- Clear pressure housing across the bow of an underwater vehicle. A camera inside tilts about the tube's axis and looks out through the wall.
- The camera sweeps a radius of 43.8 mm about that axis, through 270°.
- Two end caps with flanges of 110 mm diameter hold the tube between them, their shoulders 130 mm apart. Their spigots are 11 mm long, turned to suit the bore, each with an O-ring of 2.5 mm cord.
- Depth 200 m: 20 bar outside, and 19 kN along the tube from the caps.
- Fresh and sea water, sunlight on deck.
- A correcting lens can be fitted to the camera if the wall bends the picture.
- Volume: 40 a year.

The view has to be clear over 270°, so the whole tube is the window. Cast acrylic is clear as bought, and the viewing length keeps its cast surface. Only the ends are machined.

The swept radius of 43.8 mm fits a 90 mm bore with 1.2 mm to spare. With 110 mm outside the wall is 10 mm. The stress at the bore is 2 · 2 · 55²/(55² − 45²) = 12 MPa, and about 13 at the bored ends. Along the tube, 19 kN makes under 7 MPa. Both are compression and low enough to leave room for creep.

Each end is bored to 91 mm for 12 mm, which gives the O-ring a true seat. A short taper from 92 mm leads the ring in. There are no holes, because the caps hold the tube and any hole would start a crack. Under water the curved wall acts as a lens of about −8 dioptres in one plane, which is left to the correcting lens.

CAD program (CadQuery, mm):

```python
"""Camera tube."""

import cadquery as cq


def tube_sizes(d, bore, length, seat):
    """A tube whose ends are bored 1 mm over its stock bore, with a lead-in for the O-ring."""
    end = [(bore + 1, 0), (bore, 1.5), (bore, seat), (bore - 1, seat + 1)]
    outer = [(d, 0), (d, length)]
    inner = end + [(b, length - z) for b, z in reversed(end)]
    return outer, inner


INNER = 70
HOUSING_D = 110
CAMERA_BORE = 91
CAP_FLANGE = 5
TUBE_L = 2 * (INNER - CAP_FLANGE)
CAMERA_TUBE = tube_sizes(HOUSING_D, CAMERA_BORE, TUBE_L, 12)


def half_section(sizes):
    """The half section of a turned piece, on the XZ plane."""
    outer, inner = sizes
    rim = outer + inner[::-1]
    return cq.Workplane("XZ").polyline([(d / 2, z) for d, z in rim]).close()


tube = half_section(CAMERA_TUBE).revolve(360, (0, 0, 0), (0, 1, 0))

result = tube
```
